An oil bowl on a live compressed-air line is topped up through a threaded hole. Its plug must let the pressure out safely before it comes free. The top of the boss is the datum.

- Hole: M10 × 1, threaded from 2 to 9 mm depth. Above the thread is an O-ring recess, 12.4 mm across and 2 mm deep, for a 9.5 × 1.5 ring.
- Boss: 15.8 mm across. A taller neighbour stands 9.5 mm from the hole's axis.
- Bowl pressure: up to 1.0 MPa, which lifts the plug with 121 N.
- While it is being undone, the bowl must start to vent with at least two turns of thread still engaged.
- Tightened by fingers, or loosened with a 6 mm hexagon key if stuck.
- Mineral oil, 5 to 60 °C.
- Yearly need: 100,000.

Venting early is the point of this plug. The O-ring has left its recess by 1.75 turns at the latest. A 1.5 mm cross hole, 3 mm under the head, then leads bowl air from the hollow shank into the recess and out. The shank is 7.5 mm long, so just over three turns still hold.

Acetal resists the oil, and the thread is formed in the mould; only the cross hole is drilled. The weakest section is the shank at that hole. Its area is about 28 mm², so 121 N gives 4.3 MPa.

The head is 14.5 mm across, inside the boss, and 9.5 mm high with six scallops for the fingers. A hexagon socket takes the 6 mm key. The shank's hollow from below and the socket from above leave 2 mm between them, which keeps the walls fairly even and the bowl closed.

CAD program (build123d, mm):

```python
"""Fill plug. Origin under its head."""

from math import radians, tan
from build123d import *

DRAFT = 2  # degrees, where slope() is given no other angle
SUB = Mode.SUBTRACT
CROSS_D = 1.5
FILL_D = 14.5
FILL_H = 9.5
FILL_M = 10
PLUG_L = 7.5
FILL_VENT_Z = -3


def slope(height, degrees=DRAFT):
    return height * tan(radians(degrees))


def outline(points, plane=Plane.XY):
    """A face through corners (u, v), or (u, v, radius) where they are rounded."""
    with BuildSketch(plane) as sketch:
        Polygon(*[p[:2] for p in points], align=None)
        for u, v, radius in (p for p in points if len(p) == 3):
            fillet(sketch.vertices().sort_by_distance((u, v, 0))[0], radius)
    return sketch.sketch


def turned(*profile, at=(0, 0, 0), along=(0, 0, 1), mode=Mode.ADD):
    """Revolves corners (radius, height) into the piece that is being built."""
    plane = Plane(at, z_dir=along)
    revolve(outline(profile, Plane(at, plane.x_dir, -plane.y_dir)), Axis(at, along), mode=mode)


def hole(at, along, *steps, draft=0):
    """A stepped hole: (diameter, depth) for each step. Cored holes narrow by their draft."""
    profile, start = [(0, 0)], 0
    for d, depth in steps:
        profile += [(d / 2, start), (d / 2 - slope(depth - start, draft), depth)]
        start = depth
    turned(*profile, (0, start), at=at, along=along, mode=SUB)


vented = True

r = FILL_M / 2
with BuildPart() as part:
    turned((0, FILL_H), (FILL_D / 2 - 0.15, FILL_H, 1), (FILL_D / 2, 0), (r, 0), (r, 0.5 - PLUG_L), (r - 0.5, -PLUG_L), (3.1, -PLUG_L), (2.95, 0.8), (0, 0.8))
    for angle in range(30, 360, 60):
        turned((0, 3), (5.9, 3), (6.05, FILL_H), (0, FILL_H), at=Vector(FILL_D / 2 + 4.8, 0).rotate(Axis.Z, angle), mode=SUB)
    with BuildSketch(Plane.XY.offset(FILL_H)):  # key socket
        RegularPolygon(3.15, 6, major_radius=False)
    extrude(amount=-6.7, taper=1, mode=SUB)
    if vented:  # once the O-ring is out of its bore, this hole lets the bowl down while three turns still hold
        hole((-FILL_M, 0, FILL_VENT_Z), (1, 0, 0), (CROSS_D, 2 * FILL_M))

result = part.part
```
